Close the deep end of a welded arm link. The link is a hollow box, 50.8 mm wide and 203.2 high, and this end faces the shoulder pivot.

What it meets:
- Side walls and straps of the box, behind it, welded all round.
- Two pivot lugs, which lie on the box's top and bottom and are welded to this plate too.
- A rubber stop, 50.8 x 76 x 6 mm, glued to the middle of its outer face. The shoulder's coupler swings against it.

What it carries: the link's twist, up to 1.5 kNm, passing from the lugs into the walls. The plate must leave no more than 4 mm between the box's end and the rubber. Hot air must escape during welding. Make 40 a year.

The plate works as a shear panel: the lugs push its top and bottom edges in opposite directions, and it passes this on to the walls. The box encloses about 8,800 mm² between the middles of its walls, so 1.5 kNm gives a shear flow of 85 N/mm. In 3.04 mm sheet that is 28 MPa, so S235 is strong enough and the plate stays inside the 4 mm.

It is laser-cut to the box's width and height, 50.8 x 203.2, to be welded all round. The box's corners are square and the plate's are rounded to 6 mm. The notches this leaves lie wholly on the ends of the 6.35 mm side walls, so the box is still closed, and the weld fills them.

A large opening would weaken the panel, so there is just one 8 mm hole, in the middle, for the air. The rubber stop is glued over it later and closes it.

CAD program (CadQuery, mm):

```python
"""Tall end plate."""

import cadquery as cq

SHEET = 3.04
TUBE_W = 50.8
TUBE_H = 101.6
TUBE_R = 6
SHOULDER_H = 2 * TUBE_H

result = (
    cq.Workplane("XY")
    .rect(TUBE_W, SHOULDER_H)
    .extrude(SHEET)
    .edges("|Z")
    .fillet(TUBE_R)
    .faces(">Z")
    .workplane(origin=(0, 0, 0))
    .hole(8)  # vents the weldment
)
```
